- Removable cover over bare 380 V bars between a starter and the breaker above it. A 12 mm test finger must not get in, yet the joints must stay visible and air from the starter must get out.
- Datum: the mounting plate's face, the middle bar's axis, and the top of the starter's cover. Sizes are across / up / off the plate.
- Three posts with M4 threads, 138 mm high: -78 / 24, 69 / 24 and 69 / 81.
- Left: a fixed barrier, outer face at -87.5, 135 high, up to 88. It stays.
- Top: the breaker's shroud, ±38 wide and 72 high, begins at 70. A fuse holder 46 high fills everything left of -68 from 75 up.
- Right: wire cleats begin at 81.
- Inside, bare live metal reaches 92 and insulated wires reach 125 off the plate.
- A finger's push of 10 N; 600 a year.

To see the joints and stay safe near an arc, the guard is clear flame-retardant polycarbonate, 2 mm thick. It is a hood resting on the three posts, with its underside at 138 mm.

Each side answers its neighbour. Toward the starter it is open and ends 2 mm from the cover. On the left the barrier already does the work, so only a lip laps 5 mm over its top. The right skirt reaches down to 8.5 mm off the plate, the end skirt to 5 mm; both gaps are under 11 mm.

The end skirt has two notches: 74 mm high and 80 mm wide over the breaker's shroud, and 48 mm high over the fuse holder, each 2 mm free above. Six slots of 60 x 4 mm in the right skirt let warm air out.

It is routed flat with all holes, with a 3 mm cutter, as a laser would char the polycarbonate's edges. Then skirts and lip are bent hot over a form, which needs no mould.

The model, in CadQuery:

```python
"""Upper guard. z = 0 is the mounting plate's face, and y points up the plate.
The middle bar's axis lies at x = 50, the top of the starter's cover at y = 665."""

import math
import cadquery as cq

CORNER_GAP = 0.2
DIN_H = 7.5
GUARD_T, GUARD_SIDES, GUARD_GAP, GUARD_LIP, GUARD_PLAY, GUARD_R = 2, (-40, 129), 5, 8, 0.5, 2
GUARD_VENT_L, GUARD_VENT_W, GUARD_VENT_PITCH, GUARD_VENT_H = 60, 4, 12, 52
POST_H = 138
LEFT_POST_X, RIGHT_POST_X = -28, 119
UPPER_GUARD = (667, 756)
UPPER_POSTS = [*[(x, 689) for x in (LEFT_POST_X, RIGHT_POST_X)], (RIGHT_POST_X, 746)]
FUSE_NOTCH_X = -17
FUSE_NOTCH_H = 48
UPPER_GAPS = [((GUARD_SIDES[0], FUSE_NOTCH_X), FUSE_NOTCH_H), ((10, 90), 74)]  # in the end skirt: over the fuse holders and the breaker
BARRIER_X = GUARD_SIDES[0] + GUARD_T + GUARD_PLAY
CLEAR = {2.5: 2.9, 3: 3.4, 4: 4.5, 5: 5.5, 6: 6.6, 8: 9}


def span(xs, ys, zs):
    """A block between two values on each axis."""
    size = [abs(b - a) for a, b in (xs, ys, zs)]
    return cq.Workplane("XY", origin=(min(xs), min(ys), min(zs))).box(*size, centered=False)


(near, far), (left, right), top = UPPER_GUARD, GUARD_SIDES, POST_H + GUARD_T
inner = far - GUARD_T  # inner face of the end skirt
bend = 2 * GUARD_T  # outer radius of the bends

# the top, bent down into the two sides
ys = (near, far - bend)
hood = (
    span(GUARD_SIDES, ys, (GUARD_GAP, top)).edges("|Y and >Z").fillet(bend)
    .cut(span((left + GUARD_T, right - GUARD_T), ys, (GUARD_GAP, POST_H)).edges("|Y and >Z").fillet(GUARD_T))
)

# the top, bent down into the end skirt
xs = (left + bend, right - bend)
end = (
    span(xs, (near, far), (GUARD_GAP, top)).edges("|X and >Y and >Z").fillet(bend)
    .cut(span(xs, (near, inner), (GUARD_GAP, POST_H)).edges("|X and >Y and >Z").fillet(GUARD_T))
)
hood = hood.union(end)

# below the bends the sides run on to the corners
for side in ((left, left + GUARD_T), (right - GUARD_T, right)):
    hood = hood.union(span(side, (near, inner - CORNER_GAP), (GUARD_GAP, POST_H - GUARD_T)))
hood = hood.union(span(GUARD_SIDES, (inner, far), (GUARD_GAP, POST_H - GUARD_T)))  # the end skirt bears on the edges of both sides

hood = hood.cut(span((left, BARRIER_X), (near, inner), (0, POST_H - GUARD_LIP)))
hood = hood.cut(span((right - GUARD_T, right), (near, inner), (0, DIN_H + 1)))  # the right skirt ends 8.5 off the plate
for gap, height in UPPER_GAPS:
    hood = hood.cut(span(gap, (inner, far), (0, height)))

# round the free corners of the skirts
hood = (
    hood.edges("#Z")
    .filter(lambda e: math.isclose(e.Length(), GUARD_T, abs_tol=1e-5) and e.Center().z < POST_H - 2 * GUARD_T)
    .fillet(GUARD_R)
)

# air for the heat sink
vents = (
    cq.Workplane("YZ", origin=(right, (near + far) / 2, GUARD_VENT_H))
    .rarray(GUARD_VENT_PITCH, 1, abs(far - near) // GUARD_VENT_PITCH - 1, 1)
    .slot2D(GUARD_VENT_L, GUARD_VENT_W, 90)
    .extrude(-GUARD_T)
)
hood = hood.cut(vents)

post_holes = (
    cq.Workplane("XY", origin=(0, 0, top))
    .pushPoints(UPPER_POSTS)
    .circle(CLEAR[4] / 2)
    .extrude(-GUARD_T)
)

result = hood.cut(post_holes)
```
